The levelling rods of a palletizing robot swing on pins. This end piece joins a rod to its pin.

- Datum: centre of the eye, pin axis z, rod axis x.
- Two sealed ball bearings, 17 x 35 x 10 mm, side by side, put in from one side; inner rings must turn freely.
- A cap closes that side: a 57 mm disc with a spigot 1 mm long that enters the bearing seat, and three M4 screws on a 47 mm circle.
- The rod is M20 x 1.5 over 38 mm, enters 24 mm and may be screwed further for adjustment. Its other end is M20 x 1, also right-hand, so a turn changes its length between the pins by 0.5 mm. A lock nut, 30 mm across flats and 10 mm thick, bears on the end face 66 mm from the datum.
- Load: 1.3 kN along the rod, reversing.
- Thickness along z at the eye: at most 28 mm.
- Hosed down. 600 a year.

A round eye with a round shank has little to machine but much to cut away from bar, so at 600 a year I cast it. Ductile iron stands the reversing load and takes threads well.

The eye is 24 mm thick. The 35 mm seat is bored 21 mm deep from one side: 20 for the bearings and 1 for the cap's spigot. A 3 mm lip with a 30 mm opening stops the outer rings and stays clear of the inner ones.

Its 60 mm diameter comes from the cap's screws, which keep about 4 mm of iron on both sides. They sit at 60, 180 and 300 degrees, away from the shank and the drilling for the rod.

The shank is 28 mm across, which leaves 4 mm round most of the M20 thread. Toward the eye it narrows to 22 mm, and there the 18.5 mm tap drill leaves only 1.75 mm. That ring of 111 mm2 carries the 1.3 kN at 12 N/mm2, which ductile iron bears easily, even tripled by the notch. The thread is 30 mm deep, but the nut needs 10 of the rod's 38 mm of thread, so the rod can go 4 mm deeper than its 24. Those are 2.7 turns, which shorten it by 1.3 mm between the pins. Draft runs both ways from the middle plane, where the mould parts.

CAD program (FreeCAD, mm):

```python
"""Rod eye."""

import math
import FreeCAD as App
import Part
from FreeCAD import Vector

DRAFT = 1.5
SLOPE = math.tan(math.radians(DRAFT))
LEAD = 0.5  # lead-in of bores and spigots


def polar(radius, angle):
    return radius * math.cos(math.radians(angle)), radius * math.sin(math.radians(angle))


def circle_of(count, diameter, start=0):
    return [polar(diameter / 2, start + 360 * k / count) for k in range(count)]


def turned(profile, at=App.Placement()):
    """A body of revolution about the Z of a placement, from its half section (r, z)."""
    points = [Vector(r, 0, z) for r, z in profile]
    face = Part.Face(Part.makePolygon(points + points[:1]))
    body = face.revolve(Vector(0, 0, 0), Vector(0, 0, 1), 360)
    if body.Volume < 0:
        body.reverse()
    return body.transformed(at.toMatrix())


def barrel(radius, z0, z1, parting):
    """A cast barrel, drafted both ways from the parting."""
    r0, r1 = (radius - SLOPE * abs(z - parting) for z in (z0, z1))
    return turned([(0, z0), (r0, z0), (radius, parting), (r1, z1), (0, z1)])


PITCH = {3: 0.5, 4: 0.7, 5: 0.8, 6: 1, 8: 1.25, 10: 1.5}
POINT = math.tan(math.radians(90 - 140 / 2))  # of the drills


def tapped(at, d, depth, pitch=0):
    """The room of a blind tapped hole, with the pilot hole of the drill that comes first."""
    pitch = pitch or PITCH[d]
    r = d / 2
    first, deep = round(d - pitch + 0.001, 1), depth + 3 * pitch
    return turned([(0, 1), (r, 1), (r, -depth), (first / 2, -depth), (first / 2, -deep), (0, -deep - POINT * first / 2)], at)


def seat(d, face, depth):
    """The room of a bored seat with its lead-in, open upward."""
    r = d / 2
    return turned([(0, face + 1), (r + LEAD, face + 1), (r + LEAD, face), (r, face - LEAD), (r, face - depth), (0, face - depth)])


EYE_R, EYE_HALF, EYE_SHANK, EYE_END, EYE_LIP = 30, 12, 28, 66, 3
ROD_D = 20
ROD_IN = 24
ROD_PITCHES = (1.5, 1)  # of the rod's two ends; this eye has the first. A turn of the rod changes its length between the pins by 0.5
ROD_BEARING = (17, 35, 10)  # 6003, sealed and greased for life
EYE_CAP_SCREWS = circle_of(3, 47, 60)
ALONG_X = App.Rotation(Vector(1, 1, 1), 120)  # Z to X, X to Y


def eye_casting():
    shank = turned(
        [(0, 22), (EYE_HALF - 1, 22), (EYE_HALF - 1, EYE_R + 2), (EYE_SHANK / 2, EYE_R + 9), (EYE_SHANK / 2, EYE_END), (0, EYE_END)],
        App.Placement(Vector(0, 0, 0), ALONG_X),
    )
    shoulder = [e for e in shank.Edges if abs(e.CenterOfMass.x - (EYE_R + 9)) < 0.001]
    shank = shank.makeFillet(4, shoulder)
    return barrel(EYE_R, -EYE_HALF, EYE_HALF, 0).fuse(shank).removeSplitter()


cap_threads = [tapped(App.Placement(Vector(x, y, EYE_HALF), App.Rotation()), 4, 9) for x, y in EYE_CAP_SCREWS]
rod_thread = tapped(App.Placement(Vector(EYE_END, 0, 0), ALONG_X), ROD_D, ROD_IN + 6, ROD_PITCHES[0])

eye = eye_casting()
eye = eye.cut(seat(ROD_BEARING[1], EYE_HALF, 2 * EYE_HALF - EYE_LIP))
eye = eye.cut(Part.makeCylinder((ROD_BEARING[1] - 5) / 2, EYE_HALF + 1, Vector(0, 0, -EYE_HALF - 1)))
for thread in cap_threads + [rod_thread]:
    eye = eye.cut(thread)

result = eye.removeSplitter()
Part.show(result)
```
